- Joins a small DC motor to its spur gearbox and holds the gearbox's front plate at the right distance.
- Datum: centre of the motor's face, heights toward the gears, y up, x to the right seen from the gears.
- Motor: 6.45 mm boss, 2 mm high; M3 threads at radius 8.5 mm, at 150° and 330°. Its pinion, 6.35 mm across, is already fitted and spans heights 2.7 to 5.7.
- Shaft bush, 5 mm outside and 3 mm long, at (0, −7), heights 0 to 3.
- 3 mm gear pins at (8.65, 1.32) and (0.70, 5.54), held here.
- The first gear, 13.15 mm across, starts at height 3.3 on the first pin; the second starts at 6.4 on the other. Both need a thrust face.
- The front plate seats at height 18.5, with M2 screws at radius 15 mm, at 90°, 210° and 330°.
- Sleeve inside diameter 36 mm.
- Greased, indoor use; 8,000 a year.

Plate, spacers and thrust faces in one piece call for a zinc die casting, with every hole cut in one set-up to keep the gear centres.

Three pillars, 5 mm at the foot and 15.5 mm tall, rise from a 3 mm plate and set the front plate's distance. They taper by 0.8° for the die and still leave about 1.3 mm of wall round the M2 thread.

The centre hole is 6.5 mm. It locates the motor's boss and also passes over the fitted pinion. The motor screws' heads sink 0.15 mm below the inner face, because the first gear sweeps over one of them.

Low bosses round the pins form the thrust faces, 0.25 and 3.35 mm high. They are only 4.3 mm across at the top: the taller one clears the motor pinion by about 0.16 mm at its foot, so it can't be thicker.

CAD program (build123d, mm):

```python
"""Rear plate."""

import math
from build123d import *

M3_HOLE = 3.2
HEAD_SINK = 0.15
FLAT_HEADS = {2: (3.8, 1.2), 2.5: (4.7, 1.5), 3: (5.5, 1.65)}  # across and high, ISO 7046
GEARBOX_D = 37
GEARBOX_L = 22
SHAFT_OFFSET = 7
SLEEVE_T, PLATE_LIP, FRONT_T, REAR_T, SLEEVE_PLAY = 0.5, 1, 3.5, 3, 0.2
PILLAR_R, PILLAR_D, PILLAR_ANGLES, PILLAR_THREAD = 15, 5, (90, 210, 330), 6
PIN_D = 3
PIN_BOSS_D = 4.3
REAR_BUSH = (3, 5, 3)
END_FLOAT = 0.1
MODULE = 0.5
MOTOR_TEETH, PINION_TEETH, OUTPUT_TEETH = 10, 12, 36  # 10:25, 12:24, 12:24, 12:36 = 1:30
FIRST_TEETH = 25
MIDDLE_TEETH = 24
CLUSTER_Z = (-18.7, -15.6, -12.45)
PIN_B_ANGLE = 152  # seen from pin A
MOTOR_BOSS_D = 6.5
MOTOR_SCREW_R = 8.5
MOTOR_SCREW_ANGLES = (150, 330)
ROOM_Z = REAR_T - GEARBOX_L
SPIGOT_D = GEARBOX_D - 2 * SLEEVE_T - SLEEVE_PLAY
UP, DOWN = (Align.CENTER, Align.CENTER, Align.MIN), (Align.CENTER, Align.CENTER, Align.MAX)


def polar(radius, angle, centre=(0, 0)):
    return centre[0] + radius * math.cos(math.radians(angle)), centre[1] + radius * math.sin(math.radians(angle))


def countersink(d, sink=0):
    """Diameter of the 90 degree seat that takes a flat head flush, or so much deeper."""
    return round(d + 2 * (FLAT_HEADS[d][1] + sink), 2)


def centre_distance(a, b):
    return MODULE * (a + b) / 2


OUTPUT_AT = (0, -SHAFT_OFFSET)
FIRST_CENTRES, LAST_CENTRES = centre_distance(MOTOR_TEETH, FIRST_TEETH), centre_distance(PINION_TEETH, OUTPUT_TEETH)
PIN_A = polar(FIRST_CENTRES, math.degrees(math.asin((LAST_CENTRES**2 - FIRST_CENTRES**2 - SHAFT_OFFSET**2) / (2 * FIRST_CENTRES * SHAFT_OFFSET))))
PIN_B = polar(centre_distance(PINION_TEETH, MIDDLE_TEETH), PIN_B_ANGLE, PIN_A)
PILLARS = [polar(PILLAR_R, a) for a in PILLAR_ANGLES]
MOTOR_HOLES = [polar(MOTOR_SCREW_R, a) for a in MOTOR_SCREW_ANGLES]


def turned(points):
    """A half section of (radius, z) points, to revolve about z."""
    with BuildSketch(Plane.XZ) as section:
        with BuildLine():
            Polyline(*points, close=True)
        make_face()
    return section.sketch


def cast_countersinks(d, places, z):
    """Seats that the die forms for flat heads, so that these lie under the face."""
    rim = countersink(d, HEAD_SINK) / 2
    with BuildPart() as seats:
        with Locations(*[(x, y, z) for x, y in places]):
            Cone(d / 4, rim, rim - d / 4, align=DOWN)
    return seats.part


def rear_plate_casting():
    """z = 0 lies on the motor."""
    lip, spigot = GEARBOX_D / 2, SPIGOT_D / 2
    with BuildPart() as plate:
        revolve(turned([(0, 0), (lip - 0.03, 0), (lip, PLATE_LIP), (spigot, PLATE_LIP), (spigot - 0.05, REAR_T - 0.3), (spigot - 0.35, REAR_T), (0, REAR_T)]), Axis.Z)
        with BuildSketch(Plane.XY.offset(REAR_T)):
            with Locations(*PILLARS):
                Circle(PILLAR_D / 2)
        extrude(amount=GEARBOX_L - REAR_T - FRONT_T, taper=0.8)
        with Locations((*PIN_A, REAR_T)):  # thrust faces of the first and second gear
            Cone(PIN_BOSS_D / 2 + 0.1, PIN_BOSS_D / 2, CLUSTER_Z[0] - END_FLOAT / 2 - ROOM_Z, align=UP)
        with Locations((*PIN_B, REAR_T)):
            Cone(PIN_BOSS_D / 2 + 0.1, PIN_BOSS_D / 2, CLUSTER_Z[1] - END_FLOAT / 2 - ROOM_Z, align=UP)
        add(cast_countersinks(3, MOTOR_HOLES, REAR_T), mode=Mode.SUBTRACT)
    return plate.part


with BuildPart() as plate:
    add(rear_plate_casting())
    Hole(MOTOR_BOSS_D / 2)  # pilot for the motor's boss
    with Locations((*OUTPUT_AT, REAR_T)):
        CounterSinkHole(REAR_BUSH[1] / 2, REAR_BUSH[1] / 2 + 0.3, None, 90)
    with Locations(PIN_A, PIN_B):
        Hole(PIN_D / 2)
    with Locations(*MOTOR_HOLES):
        Hole(M3_HOLE / 2)
    with Locations(*[(x, y, GEARBOX_L - FRONT_T) for x, y in PILLARS]):  # M2
        Hole(1, PILLAR_THREAD)

result = plate.part
```
